Beyond the plate bed, the rails of our gantry cutter need single supports off the floor. Design that support.

It stands on the concrete slab, bedded in grout. On top it carries a steel pad 160 mm across the track, 70 mm along it and 12 mm thick, with its underside 180 mm above the slab. Two M10 threads run right through the pad, 55 mm to each side of the rail's middle, and must stay open below.

A wheel puts up to 1.5 kN on it. The drive can push along the track with 1,000 N, at 237 mm above the slab; assume that one support takes all of it. The shop is indoors, with hot spatter and dust. We need 360 a year.

The load is small, so the shape follows from the pad and the push along the track. I saw the post from 60 x 60 x 5 square tube in S235, 160 long, and weld the pad on top and a foot plate below.

The push has a moment of 1,000 N x 237 mm = 237 N m about the slab. The tube starts 20 mm up, where 217 N m of it bend the post. With a section modulus of about 17 cm³ that is 13 MPa. The wheel adds under 2 MPa.

The tube is strong enough, but a bare tube end has nothing to hold it down. On a foot 60 mm wide the wheel steadies it with at most 1,500 N x 30 mm = 45 N m against the 237 N m, and a grout bed can't be trusted to pull, so the post would tip. So it stands on a foot plate, 160 x 160 x 10 mm in S235, welded on below and held to the slab by four M10 anchors 120 mm apart both ways. The two anchors on the pulled side then share 237 N m / 0.12 m, about 2 kN, a fraction of what they carry in sound concrete. They stand 25 mm clear of the pad's edge, so a socket reaches them from above. With the tube 160 mm long, 10 mm are left for the grout under the plate.

A square tube is equally stiff both ways, so it can't be set the wrong way round. At 60 wide it leaves 5 mm of pad on each side along the track for the weld. Across the track it ends 30 mm from the middle, so the M10 holes at 55 mm come out beside it, 160 mm above the foot plate, and a long screw can pass through. The tube needs no holes or end machining; the foot plate has four 12 mm holes for the anchors. Post and pad are primed together after welding.

CAD program (OpenSCAD, mm):

```openscad
// Track post on its foot plate; z = 0 is the slab.

$fn = 96;

BEARER = 180;
POST = 60;
POST_WALL = 5;
GROUT = 10;  // bed between the slab and the foot plate
FOOT = 160;
FOOT_T = 10;
ANCHOR_PITCH = 120;
ANCHOR_HOLE = 12;  // four M10 anchors keep the push along the track from tipping the post

length = BEARER - GROUT - FOOT_T;
r = 2 * POST_WALL;
eps = 0.01;

module rounded_square(size, r) {
    offset(r = r)
        square(size - 2 * r, center = true);
}

module tube(size, wall, length, r) {
    linear_extrude(height = length)
        difference() {
            rounded_square(size, r);
            rounded_square(size - 2 * wall, r - wall);
        }
}

module foot() {
    linear_extrude(height = FOOT_T)
        difference() {
            square(FOOT, center = true);
            for (x = [-1, 1], y = [-1, 1])
                translate([x, y] * ANCHOR_PITCH / 2)
                    circle(d = ANCHOR_HOLE);
        }
}

union() {
    translate([0, 0, GROUT])
        foot();
    translate([0, 0, GROUT + FOOT_T - eps])
        tube(POST, POST_WALL, length + eps, r);  // welded on all round
}
```
